Four springy panels stand round the end of a prosthesis wearer's forearm and are drawn onto it by three elastic cords. Design one panel; we need 200 a year.

Measure back from the wrist cup's rim, and radially from the arm's axis. The panel's root enters a slot 16 mm deep and 20.4 mm wide, between radii 31.7 and 36 mm. An M4 screw from outside holds it 8 mm inside the rim. Its neighbours stand at 60° on either side. Midway between the slots, rounded horns, 14 mm wide at the rim, stand 10 mm back from it at the leaf's radius. A cuff begins 85 mm back; its buckle, which lies beyond radius 43 mm, reaches to 80.5 mm back.

The cords are 2.2 mm thick, cross the panel at radius 35 mm, and stand 29.5, 52 and 74.5 mm back. Each pulls with up to 8 N. A foam pad, 62 × 20 mm, is glued inside, centred 46 mm back.

The free end must move about 7 mm inward and 10 mm outward by bending, many times a day, and must not catch the limb as it enters. Expect sweat and 55 °C.

The panel is its own spring, so thickness decides it. A 3 mm leaf, free over 76 mm, strains 3 × 3 × 10 / (2 × 76²) = 0.8% when its end moves 10 mm, and about 1% where it narrows at the root; a thicker one would strain in proportion. PETG stands that if the layers run along the leaf, so it is printed flat and solid, ribs up.

The leaf reaches 80 mm from the rim, short of the cuff, and of its buckle by 0.5 mm. At the root it thickens to a 4 mm tongue, enough for a 4 mm long M4 insert. Three ribs carry the cords in 2.8 mm holes.

The leaf is 30 mm wide at the free end and grows to 39 mm near the root, then narrows to pass between the horns, and to 20 mm for the slot. Its edges are bevelled at 30°, so that neighbours can close up on a thin limb. The free end is bevelled inside to lead the limb in. Each edge has a shallow notch between two ribs.

The part in CadQuery (millimetres):

```python
"""Blue panel: x runs along the arm toward the hand, with the cup's rim at x = 180; y is the radius from the arm's axis."""

from math import radians, tan
import cadquery as cq

BAR_W = 20
CUP_INSERT_D = 5
RIM = 180
CUP_SCREWS = 188
CUP_SOCKET = 16
TONGUE_IN = 32
TONGUE_OUT = 36
TONGUE_W = 20
PANEL_END = 100
PANEL_RIBS = (105.5, 128, 150.5)
RIB_TOP = 38
CORD_HOLE = 2.8
CORD_R = 35
PANEL_EDGE = [(PANEL_END, 15), (150, 16), (167, 19.5), (169, 12), (RIM, TONGUE_W / 2)]
PANEL_T = 3
PANEL_ROOT = 176
PANEL_SCALLOP = (139, 19, 4.5)  # the notch in each edge


def outline_at(y, inset):
    """The panel's outline at radius y, with its wide part drawn in by inset."""
    row = [(x, z - inset * (z > TONGUE_W * 0.7)) for x, z in edge]
    points = [(x, y, z) for x, z in row] + [(x, y, -z) for x, z in row[::-1]]
    return cq.Wire.makePolygon([cq.Vector(*p) for p in points], close=True)


rib_foot = 10.5
rib_top = 2.5

end, face = RIM + CUP_SOCKET, TONGUE_IN + PANEL_T
edge = PANEL_EDGE + [(end - 1, TONGUE_W / 2), (end, TONGUE_W / 2 - 1)]
bevel = (TONGUE_OUT - TONGUE_IN - 1) * tan(radians(30))

plate = (
    cq.Workplane("XY")
    .polyline([
        (PANEL_END + 1.5, TONGUE_IN), (end - 0.8, TONGUE_IN), (end, TONGUE_IN + 0.8),
        (end, TONGUE_OUT - 0.3), (end - 0.8, TONGUE_OUT), (RIM - 0.5, TONGUE_OUT),
        (PANEL_ROOT, face), (PANEL_END, face), (PANEL_END, TONGUE_IN + 1.5),
    ])
    .close()
    .extrude(BAR_W + 1, both=True)
)
for x in PANEL_RIBS:
    rib = (
        cq.Workplane("XY")
        .polyline([(x - rib_foot / 2, face), (x + rib_foot / 2, face), (x + rib_top / 2, RIB_TOP), (x - rib_top / 2, RIB_TOP)])
        .close()
        .extrude(BAR_W + 1, both=True)
        .edges("|Z and >Y")
        .fillet(1.5)
    )
    plate = plate.union(rib)

cords = (
    cq.Workplane("XY")
    .pushPoints([(x, CORD_R) for x in PANEL_RIBS])
    .circle(CORD_HOLE / 2)
    .extrude(BAR_W + 2, both=True)
)
plate = plate.cut(cords)

outline = cq.Solid.makeLoft(
    [outline_at(y, inset) for y, inset in ((TONGUE_IN, bevel), (TONGUE_OUT - 1, 0), (RIB_TOP, 0))],
    True,
)
plate = plate.intersect(cq.Workplane(obj=outline))

screw = cq.Workplane("XZ").center(CUP_SCREWS, 0).circle(CUP_INSERT_D / 2).extrude(-(RIB_TOP + 2))
x, z, r = PANEL_SCALLOP
scallops = cq.Workplane("XZ").pushPoints([(x, z), (x, -z)]).circle(r).extrude(-(RIB_TOP + 2))

result = plate.cut(screw).cut(scallops)
```
